This flexible part lets the disc of an air pulse valve rise, and its edge seals the valve's cover joint. From the cover's joint face, its middle is clamped 3.5 mm down between a 31 mm plate and a 32 mm disc on a 5 mm rivet, and rises 6 mm a million times; its edge fills a joint that closes to 1 mm, from 27 mm radius out to a flange 67 mm across with five lugs of 8.2 mm radius for M8 bolts on a 75 mm circle, and 31.5 mm out, midway between two lugs that a straight edge joins, a 4.2 mm air tube passes through. A 0.3 mm cloth, which carries the pull of 0.86 MPa from below, is bonded into its upper face and ends 1 mm inside its edges, except at the bolt holes; it works in wet air from -30 to 70 °C, and 30,000 are needed a year.

Since the cloth takes the pull, this part only has to seal and flex. It is nitrile, compression moulded onto the cloth and round its edges, so no air creeps along the threads at the middle, the tube or the outside.

With the cloth it is 1.2 mm thick when free. The joint squeezes it to 1 mm, or 17%, and that makes it the cover's gasket.

The middle is moulded 3.5 mm below the rim, as it lies when shut. A slope between 18.5 and 22.5 mm radius, with 3 mm bends, joins the two and holds the slack. At full lift the middle stands 2.5 mm above the rim, so the travel lies on both sides of level and the cloth need not stretch much.

The middle hole is 4.5 mm, which grips the 5 mm rivet airtight. The tube's hole is 4.2 mm, the tube's own size, and the bolt holes are 9 mm. The outline stands 0.5 mm proud of the flange, with two notches in its front edge.

The part in CadQuery (millimetres):

```python
"""Diaphragm, in its free shape; z = 0 lies 21.5 mm below the cover's joint face."""

from math import acos, atan2, cos, radians, sin, tan
import cadquery as cq

BOLTS, BOLT_CIRCLE_R, FLANGE_R, LUG_R, LUG_BLEND = 5, 37.5, 33.5, 8.2, 5
FRONT_X, FRONT_Y = (BOLT_CIRCLE_R * f(radians(180 / BOLTS)) for f in (sin, cos))
FRONT = FRONT_Y + LUG_R
BOLT_HOLE = 9
FLANGE_TOP = 20.5
BOWL_R = 25
SEAT_Z = 13.5
RUBBER_T, CLAMP_GAP, RUBBER_PROUD = 1.2, 1, 0.5  # the gap is set by the bolts, at 7 N m, and in the middle by the riveter's pad, at 2 kN
NOTCH_X, NOTCH_W, NOTCH_DEPTH = 13.5, 7, 2  # in the front edge, between the lugs and the air tube
PLY_T, PLY_BACK = 0.3, 1  # cloth of 50 N/mm; solid rubber lies round its edge, the rivet and the air tube
ROLL_IN_R = 18.5
ROLL_OUT_R = 22.5
ROLL_BEND = 3
DISC_T = 3.5
RIVET_SEAL = 4.5
BLEED_Y = -31.5
PIN_HEAD_D = 4.2
COVER_Z = FLANGE_TOP + CLAMP_GAP
PLATE_Z = SEAT_Z + DISC_T + CLAMP_GAP
RIM_Z, HUB_Z = (z + (RUBBER_T - CLAMP_GAP) / 2 for z in (COVER_Z, PLATE_Z))


def bolt_places():
    return cq.Workplane("XY").polarArray(BOLT_CIRCLE_R, 90, 360, BOLTS)


def polar(radius, angle):
    return cq.Vector(radius * cos(angle), radius * sin(angle))


def flange_outline(grow=0):
    flange, lug = FLANGE_R + grow, LUG_R + grow
    blend_r = flange + LUG_BLEND
    # angle between a lug and the centres of the blends beside it
    spread = acos(
        (blend_r**2 + BOLT_CIRCLE_R**2 - (lug + LUG_BLEND) ** 2) / (2 * blend_r * BOLT_CIRCLE_R)
    )
    points = []
    for i in range(BOLTS):
        angle = radians(-90 + (i + 0.5) * 360 / BOLTS)
        centre = polar(BOLT_CIRCLE_R, angle)
        before, after = (
            centre + (polar(blend_r, a) - centre) * (lug / (lug + LUG_BLEND))
            for a in (angle - spread, angle + spread)
        )
        points += [polar(flange, angle - spread), before, after, polar(flange, angle + spread)]

    front = -FRONT_Y - lug
    outline = cq.Workplane("XY").moveTo(-FRONT_X, front).lineTo(FRONT_X, front)
    # the front edge runs straight from lug to lug, with no blends
    for point in points[2:-2] + [cq.Vector(-FRONT_X, front)]:
        outline = outline.tangentArcPoint(point, relative=False)
    return outline.close()


def diaphragm_outline(back):
    """back draws the edges in, but for those of the bolt holes."""
    height = 2 * RIM_Z
    notches = (
        cq.Workplane("XY")
        .pushPoints([(x, -FRONT - RUBBER_PROUD) for x in (-NOTCH_X, NOTCH_X)])
        .rect(NOTCH_W + 2 * back, 2 * (NOTCH_DEPTH + back))
        .extrude(height)
        .edges("|Z")
        .fillet(1.5 + back)
    )
    return (
        flange_outline(RUBBER_PROUD - back)
        .extrude(height)
        .cut(notches)
        .cut(bolt_places().circle(BOLT_HOLE / 2).extrude(height))
        .cut(cq.Workplane("XY").center(0, BLEED_Y).circle(PIN_HEAD_D / 2 + back).extrude(height))
        .cut(cq.Workplane("XY").circle(RIVET_SEAL / 2 + back).extrude(height))
    )


def roll_bends(depth):
    """The ends of the roll's two bends, at a depth under the upper face."""
    slope = atan2(RIM_Z - HUB_Z, ROLL_OUT_R - ROLL_IN_R)
    setback = ROLL_BEND * tan(slope / 2)
    in_x, out_x = ROLL_IN_R - setback, ROLL_OUT_R + setback
    in_r, out_r = ROLL_BEND + depth, ROLL_BEND - depth
    return [
        (in_x, HUB_Z - depth),
        (in_x + in_r * sin(slope), HUB_Z + ROLL_BEND - in_r * cos(slope)),
        (out_x - out_r * sin(slope), RIM_Z - ROLL_BEND + out_r * cos(slope)),
        (out_x, RIM_Z - depth),
    ]


def membrane(thickness, back=0):
    """A layer under the diaphragm's upper face."""
    upper, lower = roll_bends(0), roll_bends(thickness)
    return (
        cq.Workplane("XZ")
        .moveTo(1, HUB_Z)
        .lineTo(*upper[0])
        .tangentArcPoint(upper[1], relative=False)
        .lineTo(*upper[2])
        .tangentArcPoint(upper[3], relative=False)
        .lineTo(2 * BOWL_R, RIM_Z)
        .lineTo(2 * BOWL_R, RIM_Z - thickness)
        .lineTo(*lower[3])
        .tangentArcPoint(lower[2], relative=False)
        .lineTo(*lower[1])
        .tangentArcPoint(lower[0], relative=False)
        .lineTo(1, HUB_Z - thickness)
        .close()
        .revolve(360, (0, 0, 0), (0, 1, 0))
        .intersect(diaphragm_outline(back))
    )


def make_diaphragm_ply():
    # Nylon cloth, coated airtight with nitrile; it lies on the side that is vented, and carries the pressure
    return membrane(PLY_T, PLY_BACK)


# Nitrile, cured onto the ply and round its edges
result = membrane(RUBBER_T).cut(make_diaphragm_ply())
```
